This wall closes one end of a generator's 480 V terminal box. The box is a channel of 2 mm steel, 340 mm wide and 190 mm high, with outside bends of 4 mm radius. Take x from its middle and z from its underside. Inside, a cross bar 20 wide and 5 thick meets the wall at x = -88, z = 118 to 123; two measuring looms are tied to it. Both leave through this wall in 14 mm conduits, each held by a rubber grommet for a 20 mm hole in 2 mm sheet, with a flange of 26 mm outside. The lid's skirt hangs outside the wall down to z = 172. The box shakes with the engine and must be earthed metal. Make 1,000 a year.

The wall is a flat plate of 2 mm DC01, the thickness that the grommets snap into, and it welds to the box's own steel. It is laser cut to 340 × 190 mm with 4 mm corners, so its edge runs flush with the channel's bends. It needs no fold.

The two 20 mm holes lie close to the bar, so that the looms run from their ties straight into the conduits. One is at x = -90, z = 150. Its grommet's flange ends at z = 163, 9 mm under the lid's skirt, and inside the grommet clears the bar by 15 mm. The other is at x = -30, z = 125, beside the bar.

The plate is powder coated after welding, together with the box.

The part in FreeCAD (millimetres):

```python
"""Terminal box rear end."""

import FreeCAD as App
import Part
from FreeCAD import Vector

T, R = 2, 2  # sheet and inside bend radius
SET = T + R
TERMINAL_BOX = (340, 280, 190)
GROMMET_HOLE = 20
Y = Vector(0, 1, 0)
GROMMET_AT = {"current": (-90, 150), "voltage": (-30, 125)}  # x, z on its outer face

x, y, top = TERMINAL_BOX[0] / 2, TERMINAL_BOX[1] / 2, TERMINAL_BOX[2]
end = Part.makeBox(2 * x, T, top, Vector(-x, -y, 0))
corners = [e for e in end.Edges if abs(e.Length - T) < 1e-6]
end = end.makeFillet(SET, corners)

holes = [Part.makeCylinder(GROMMET_HOLE / 2, T, Vector(u, -y, v), Y) for u, v in GROMMET_AT.values()]
result = end.cut(holes)
Part.show(result)
```
